- Housing of a push-in connection for a 6 mm hose (5.85 to 6.15 mm) on a vacuum cup holder.
- Datum: the shoulder that rests on a 0.6 mm gasket, 10.5 mm across.
- Inward: port thread M5 x 0.8. A 3.5 mm air way crosses the port 6.5 mm below the block's face, under the gasket, and must stay open by at least 2 mm.
- Outward, in this order: the hose's stop; a rubber seal 8.6 mm across that needs 2.8 mm of length; a back ring with a spigot 8.35 mm across and 0.4 mm long and a rim 9.35 mm across and 2.35 mm long; a claw ring that takes 0.25 mm with its play; a guide ring, 9.41 mm across, pressed in 4.8 mm deep until its 0.6 mm flange seats; a release ring, whose 1.5 mm flange stands 1.3 mm off the guide ring, for 1 mm of travel and 0.3 mm to spare. The hose goes in 14.5 mm from the release ring's outer face.
- -90 kPa to 10 bar; the hose pulls with up to 30 N.
- No room for a spanner on the outside.
- 5,000 a year.

The inside is a stack, so I add it up. The hose stops at 1.6 mm from the shoulder, and a short 6.2 mm bore holds its end. The seal's seat, 8.4 mm across, runs from 2.1 to 5.3 mm: 2.8 mm for the seal and 0.4 mm for the back ring's spigot. One 9.4 mm bore then takes back ring, claws and guide ring, 7.4 mm in all, and the body ends at 12.7 mm. All these steps open outward and are cut in one chucking.

The outside is a plain 10.5 mm cylinder. A 2.5 mm hexagon socket beyond the hose's stop lets a key tighten it from inside.

The M5 stub is 6.4 mm long. It ends 0.7 mm short of the air way's centre and leaves 2.45 mm open.

The wall round the rings is 0.55 mm. It lies outside the seal and sees no air pressure, but the pressed guide ring stretches it. With the bore to H6, the ring to h6 and nickel on both, the ring sits 0.01 to 0.03 mm tight. Its own wall is 0.7 mm, so the body's wall takes up to 97,000 x 0.03 / 9.4 x 0.7 / (0.7 + 0.55) = 173 MPa. Half-hard C360 yields at about 310 MPa, so the wall holds. Round the seal the wall is 1.05 mm, where 10 bar make 1 x 4.2 / 1.05 = 4 MPa. Brass C360 turns cleanly to such walls, and is nickel plated.

The model, in FreeCAD:

```python
"""Fitting body."""

import math

import FreeCAD as App
import Part
from FreeCAD import Vector

port_d = 5
fitting_d = 10.5
fitting_len = 12.7
stub_len, stub_neck_d, stub_neck_len, stub_tip_d = 6.4, 4.4, 1.2, 3.9
fitting_key, fitting_key_depth = 2.5, 3.5  # tightened by a hexagon key through the tube's bore
tube_bore_d = 6.2
tube_depth = 14.5  # from the release ring's face to the tube's stop
seal_seat_d, seal_z, gland_len = 8.4, 2.1, 2.8  # round the largest tube the seal fills 81 % of this gland
ring_seat_d = 9.4  # one bore for back ring, lock claw and guide ring
back_len = 2.35
back_spigot_len = 0.4
back_ring_z = seal_z + gland_len + back_spigot_len
claw_z = back_ring_z + back_len
claw_t, claw_end_play = 0.15, 0.1
guide_flange_t = 0.6
guide_ring_z = claw_z + claw_t + claw_end_play
guide_ring_len = fitting_len + guide_flange_t - guide_ring_z
release_travel = 1
release_clear = 0.3  # left under the flange when the claws are fully open, so that a press on one side opens them all
release_z = guide_ring_z + guide_ring_len + release_travel + release_clear
release_t = 1.5
tube_stop_z = release_z + release_t - tube_depth
edge, lead = 0.2, 0.3
key_play = 0.05


def threaded_stub(d, length, neck_d, neck_len, tip_d):
    """The outline of a thread with its relief and chamfer, from the shoulder at z = 0 along +z."""
    return [(neck_d / 2, 0), (neck_d / 2, neck_len), (d / 2, neck_len), (d / 2, length - (d - tip_d) / 2), (tip_d / 2, length)]


r = fitting_d / 2
stub = [(x, -z) for x, z in threaded_stub(port_d, stub_len, stub_neck_d, stub_neck_len, stub_tip_d)[::-1]]
outline = [(fitting_key / 2, -stub_len), *stub, (r - edge, 0), (r, edge), (r, fitting_len),
           (ring_seat_d / 2 + edge, fitting_len), (ring_seat_d / 2, fitting_len - edge), (ring_seat_d / 2, back_ring_z),
           (seal_seat_d / 2 + edge, back_ring_z), (seal_seat_d / 2, back_ring_z - lead),
           (seal_seat_d / 2, seal_z), (tube_bore_d / 2 + edge, seal_z), (tube_bore_d / 2, seal_z - edge), (tube_bore_d / 2, tube_stop_z),
           (fitting_key / 2, tube_stop_z)]
profile = Part.Face(Part.makePolygon([Vector(x, 0, z) for x, z in outline + outline[:1]]))
body = profile.revolve(Vector(0, 0, 0), Vector(0, 0, 1), 360)

# Key socket
key_r = (fitting_key + key_play) / 2 / math.cos(math.pi / 6)
corners = [Vector(key_r * math.cos(i * math.pi / 3), key_r * math.sin(i * math.pi / 3), tube_stop_z) for i in range(6)]
socket = Part.Face(Part.makePolygon(corners + corners[:1])).extrude(Vector(0, 0, -fitting_key_depth))

result = body.cut(socket)
Part.show(result)
```
